The robot's deck comes in two halves, left and right of an upright glass screen, and each needs a top plate: 400 a year. One drawing for both would save money.

Datum: centre plane (x outward), wheel axle (y rearward). A 1.5 mm steel rim surrounds each half; its inner faces are at x = 278.5 and y = ±389.5, with 63.5 mm corner radii. The plate is welded in flush.

Along the glass, the edge must stand at x = 3.75 from y = -383 back, to squeeze a sponge seal. Ahead of that the halves meet with a 0.5 mm gap. A column 70 mm wide starts at y = 306; leave it 0.5 mm.

Underneath, a prop stands at x = 256 on one half, from y = -198 to 7. The other half has two at x = 232, each 36 mm long in x and 3 mm thick, at y = -135 and y = 60. A clamp's edge lies 1 mm below the plate along the glass. Visitors lean on it with 300 N, mostly near x = 200, y = -60. It is painted and gets wiped.

The two halves are mirror images, and a flat plate that is the same on both faces becomes its own mirror image when turned over. So I keep it free of bends, countersinks and marks, and one laser-cut blank serves both.

The material is DC01, which welds cleanly to the rim and takes the same coat. For the leaning visitor I take a strip 200 mm wide, resting on the clamp's edge and on the farther prop, 250 mm apart. 300 N at 56 mm from the prop makes 13 N m. At 2 mm thick that is about 98 MPa, or 141 MPa if someone leans midway between the supports, which still wants a test; at 1.5 mm it would be about 174 and 250 MPa. On the half with two props, a visitor at y = -60 leans between them. If I count on neither, and let the strip run on to the rim, 273 mm from the clamp's edge, 300 N at 78.5 mm from the rim makes 16.8 N m. At 2 mm thick that is about 126 MPa, or 153 MPa midway. DC01 can yield from 140 MPa, so the test belongs on this half, between the props.

The outline follows the neighbours: 63.5 mm corners to fit the rim, and the inner edge straight at x = 3.75 for the seal. It steps in to x = 0.25 ahead of the slot, and out to x = 35.5 round the column, with a 3 mm radius at the column's corner.

The model, in build123d:

```python
"""Deck top. One half; the other is the same piece turned over. Its inner edge squeezes the foot gasket against the glass."""

import math
from build123d import *

LENGTH = 782
WIDTH = 560
FRONT, REAR, SIDE = -LENGTH / 2, LENGTH / 2, WIDTH / 2
SKIN_T = 1.5
SEAM = 0.5
DECK_R = 65
DECK_T = 2
COLUMN_W, COLUMN_D = 70, 85
COLUMN_X, COLUMN_Y = COLUMN_W / 2, REAR - COLUMN_D
GLASS_T = 4
GLASS_NOTCH_Y = -378
GLASS_NOTCH_R = 5
SLOT_END = GLASS_NOTCH_Y - GLASS_NOTCH_R
GASKET_T = 2.5
GASKET_SQUEEZE = 0.75
JAW_X = GLASS_T / 2 + GASKET_T - GASKET_SQUEEZE


def outline(corners):
    """The face inside a polygon with rounded corners."""
    spots, ends = [Vector(*c[:2]) for c in corners], []
    for k, corner in enumerate(corners):
        here = spots[k]
        back, on = (spots[k - 1] - here).normalized(), (spots[(k + 1) % len(spots)] - here).normalized()
        radius, half = corner[2] if len(corner) > 2 else 0, math.radians(back.get_angle(on)) / 2
        reach = radius / math.tan(half)
        crown = here + (back + on).normalized() * (radius / math.sin(half) - radius) if radius else None
        ends.append((here + back * reach, crown, here + on * reach))
    edges = []
    for (start, crown, end), (after, _, _) in zip(ends, ends[1:] + ends[:1]):
        if crown is not None:
            edges.append(Edge.make_three_point_arc(start, crown, end))
        if (after - end).length > 1e-6:
            edges.append(Edge.make_line(end, after))
    return Face(Wire(edges))


front, rear, side, slot, column = FRONT + SKIN_T, REAR - SKIN_T, SIDE - SKIN_T, JAW_X, COLUMN_X + SEAM
with BuildPart() as top:
    with BuildSketch():
        add(outline([(SEAM / 2, front), (side, front, DECK_R - SKIN_T), (side, rear, DECK_R - SKIN_T), (column, rear), (column, COLUMN_Y - SEAM, 3),
                     (slot, COLUMN_Y - SEAM), (slot, SLOT_END, 1), (SEAM / 2, SLOT_END)]))
    extrude(amount=DECK_T / 2, both=True)

result = top.part
```
